- Axle of a cam roller in a forked steel rocker that drives a diesel injector.
- Measured from the roller's middle: the fork's cheeks run from 9.7 to 13.5 mm on each side, with 13.95 mm holes. Their outer rims are countersunk at 90° to 15.2 mm.
- A wrapped bronze bush turns on the pin: 14 mm nominal bore, 15 mm long, made for an f7 shaft.
- Load 10.3 kN, always from the cam's side, at up to about 3,400 roller turns a minute.
- Oil at engine heat, fed through the rocker to the fork's root and led to the bush by a flute 0.8 mm deep in each cheek.
- The pin must neither turn nor creep out, and may not stand out past the cheeks.
- 300,000 needed each year.

The middle has to be hard and smooth for the bush, yet the ends must be soft enough to spread. Case-hardening steel 16MnCr5 can be both: I harden only the length between the cheeks. The pin is headed cold and ground centreless.

One diameter does for everything. At 13.98 mm it lies within f7 for the bush and is 0.03 mm over the cheek holes, so it presses in. The length is 27 mm, flush with the cheeks. Each end is made with a 0.3 mm chamfer, which leads it into the cheek holes, and an 11.3 mm dimple, 0.8 mm deep, which leaves a rim of about 1 mm. Staking opens the dimple to 12 mm, flares this rim to 0.6 mm beyond the pin's side, into the countersink, and locks the pin endways.

With 5.15 kN at each cheek, acting 7.85 mm from the centre of each half of the bush load, the pin bends under 40 N·m, about 150 N/mm². The bush carries 10,300 / (14 × 15) = 49 N/mm².

The part in CadQuery (millimetres):

```python
"""Roller pin, drawn as staked into the cheeks, with its soft ends flared to 15.2 mm.
It is made and pressed in 13.98 mm across, with ends chamfered by 0.3 mm and 11.3 mm dimples: flare -0.3, dimple 11.3."""

import cadquery as cq

ROCKER_W = 27
PIN_FLARE = 0.6
ROLLER_BUSH_D = 14
PIN_DIMPLE = (12, 0.8)
ROLLER_PLAY = 0.02
PIN_D = ROLLER_BUSH_D - ROLLER_PLAY  # within f7, the shaft of an ISO 3547 bush


def turned(*outline):
    """A round piece about z from its (radius, height) corners."""
    return cq.Workplane("XZ").polyline(outline).close().revolve(360, (0, 0), (0, 1))


def pin_outline(flare, dimple):
    """The roller pin, with a dimple in each end, whose rim is flared, or chamfered if flare is negative."""
    r, z = PIN_D / 2, ROCKER_W / 2
    end = [(r, z - abs(flare)), (r + flare, z), (dimple / 2, z), (dimple / 2 - PIN_DIMPLE[1], z - PIN_DIMPLE[1]), (0, z - PIN_DIMPLE[1])]
    return [(radius, -height) for radius, height in end[::-1]] + end


flare = PIN_FLARE
dimple = PIN_DIMPLE[0]

result = turned(*pin_outline(flare, dimple))
```
